- Holds the gripper drive in a robot's hand. 120 a year.
- Datum: the drive's axis, and the drive's front shoulder as z = 0, with z pointing to the fingers.
- Drive: drum 46 mm, shoulder at z = 0 with four M2.5 threads on a 40 mm circle at 45°. A nose of 32 mm diameter passes through to z = 6.
- Two side bars end at z = 0; each covers x 26 to 31, y ±10, on both sides of the axis.
- The rail bridge's feet press from the other side, at z = 3. Its M2.5 screws pass through to the bars at x = ±28.5, y = ±6.
- A crank sweeps across at z = 7.5.
- Torque: 7 N m at the drive's peak.

The part lies between bars and bridge feet, so it has to be flat, even in thickness and 3 mm thick. Everything else is outline and holes. That is a laser job in 6061-T6 sheet, with only drilling and countersinking afterwards.

The outline is a disc of 26 mm radius for the drive, joined to a 64 x 20 mm strip that covers both bars and overlaps them by 1 mm at the ends. The middle opening is 32.5 mm, which leaves play round the nose.

The peak torque puts 7 / 0.020 / 4 = 88 N on each drive screw, little for M2.5. Their heads are countersunk 1.55 mm deep into the 3 mm sheet, so they lie flush and the crank keeps its whole 4.5 mm of air.

The four outer holes are plain 2.9 mm. The long bridge screws pass through them and clamp the plate; no thread has to be cut in thin sheet.

The part in build123d (millimetres):

```python
"""Front plate."""

import math
from typing import NamedTuple
from build123d import *

Z = Vector(0, 0, 1)
PITCH = {2.5: 0.45, 3: 0.5, 4: 0.7, 5: 0.8, 8: 1.25}  # ISO 261, coarse
CLEAR = {2.5: 2.9, 3: 3.4, 4: 4.5, 5: 5.5, 8: 9}  # ISO 273, medium
COUNTERBORE = {3: 6.5, 4: 8}
SUNK_HEAD = 2.24  # ISO 10642: head diameter over thread diameter
LEAD_IN = 0.4  # chamfer on seats and spigots
CHIP_ROOM = 0.6  # a blind hole is drilled this much deeper than its pin needs


class Holes(NamedTuple):
    """Like holes in one face: "plain", "counterbore", "countersink", "tap", "ream" or "seat"."""

    kind: str
    size: float  # the screw's thread, or the diameter of a plain hole, reamed hole or seat
    at: list  # middles of the mouths
    out: Vector  # the way the mouths look
    depth: float
    sink: float = 0  # how far a screw sits under the face, or the lead-in of a reamed hole
    blind: bool = False


def spot(axis, level, u, v):
    """The point at a level on an axis; u and v are the other two coordinates, in the order x, y, z."""
    return Vector(level, u, v) if axis.X else Vector(u, level, v) if axis.Y else Vector(u, v, level)


def polar(radius, angle, centre=(0, 0)):
    return centre[0] + radius * math.cos(math.radians(angle)), centre[1] + radius * math.sin(math.radians(angle))


def bolt_circle(axis, level, diameter, angles, centre=(0, 0)):
    return [spot(axis, level, *polar(diameter / 2, angle, centre)) for angle in angles]


def every(step, start=0):
    return [start + step * k for k in range(360 // step)]


class Socket(NamedTuple):
    """A socket in an actuator's drum, with its row of contacts square to the axis."""

    plug: str
    mouth: float  # from the axis
    back: float  # from the rear face
    turn: float = 0  # about the axis, from x
    beside: float = 0


class Actuator(NamedTuple):
    """A bought joint unit: outer-rotor motor, planetary gear, output bearing, two encoders and CAN driver."""

    name: str
    d: float
    body: float  # from the rear face to the front shoulder
    nose_d: float
    nose: float
    flange_d: float
    proud: float  # the output flange beyond the nose
    pilot: float  # how deep that flange sits in the next link
    output: tuple  # thread, circle, angles
    front: tuple
    rear: tuple
    pin_d: float
    sockets: tuple
    ratio: int
    rated: float
    peak: float
    rpm: int  # without load
    amps: float  # from the supply, at rated output
    tilt: int  # static moment of the crossed-roller output bearing, N m
    grams: tuple  # case, output

    @property
    def face(self):
        return self.nose + self.proud


XT30 = "XT30 2+2"
POD_MOUTH = 28.5
POD_PITCH = 6.5
WRIST = Actuator("Wrist actuator", 48, 32, 32, 6, 28, 2.5, 1, (3, 21, every(90, 45)), (2.5, 40, every(90, 45)), (3, 38, every(120, 60)), 3,
                 tuple(Socket(XT30, POD_MOUTH, 4 + k * POD_PITCH) for k in (0, 1)), 36, 4.5, 10, 55, 1.3, 25, (195, 30))
HAND_UNIT = WRIST._replace(name="Hand actuator", d=46, body=20, rear=(), rated=3, peak=7, amps=0.8, tilt=20, grams=(135, 25))
SIDE_X, SIDE_WIDE = (26, 31), 20
NOSE_ROOM = 0.5  # round an actuator's nose, on the diameter
THIN_PLATE, FRONT_PLATE_R = 3, 26
GRIP_SCREWS = Holes("countersink", 2.5, bolt_circle(Z, THIN_PLATE, *HAND_UNIT.front[1:]), Z, THIN_PLATE)
BRIDGE_SPOTS = [(s * sum(SIDE_X) / 2, y) for s in (1, -1) for y in (-6, 6)]


def drill(*patterns):
    """Cuts hole patterns into the part that is being built."""
    down = (Align.CENTER, Align.CENTER, Align.MAX)
    for holes in patterns:
        size, depth = holes.size, holes.depth
        with Locations(*(Plane(p, z_dir=holes.out) for p in holes.at)):
            Cylinder((CLEAR[size] if holes.kind.startswith("counter") else size) / 2, depth, align=down, mode=Mode.SUBTRACT)
            if holes.kind == "counterbore":
                Cylinder(COUNTERBORE[size] / 2, holes.sink, align=down, mode=Mode.SUBTRACT)
            elif holes.kind == "countersink":
                rim = SUNK_HEAD * size / 2 + holes.sink
                Cone(size / 2, rim, rim - size / 2, align=down, mode=Mode.SUBTRACT)
            elif holes.kind == "seat":
                Cone(size / 2 - LEAD_IN, size / 2 + LEAD_IN, 2 * LEAD_IN, align=down, mode=Mode.SUBTRACT)
            elif holes.kind == "tap" and holes.blind:
                Cylinder((size - PITCH[size]) / 2, depth + 2 * PITCH[size], align=down, mode=Mode.SUBTRACT)
            elif holes.blind:
                Cylinder(size / 2 - (0.1 if holes.kind == "ream" else 0), depth + CHIP_ROOM, align=down, mode=Mode.SUBTRACT)
            if holes.kind == "ream" and holes.sink:
                Cone(size / 2 - holes.sink, size / 2 + holes.sink, 2 * holes.sink, align=down, mode=Mode.SUBTRACT)


FRONT_PLATE_HOLES = Holes("plain", CLEAR[2.5], [Vector(*p, THIN_PLATE) for p in BRIDGE_SPOTS], Z, THIN_PLATE)

with BuildPart() as plate:
    with BuildSketch():
        Circle(FRONT_PLATE_R)
        RectangleRounded(2 * SIDE_X[1] + 2, SIDE_WIDE, 1)
        Circle((HAND_UNIT.nose_d + NOSE_ROOM) / 2, mode=Mode.SUBTRACT)
    extrude(amount=THIN_PLATE)
    drill(GRIP_SCREWS, FRONT_PLATE_HOLES)

result = plate.part
```
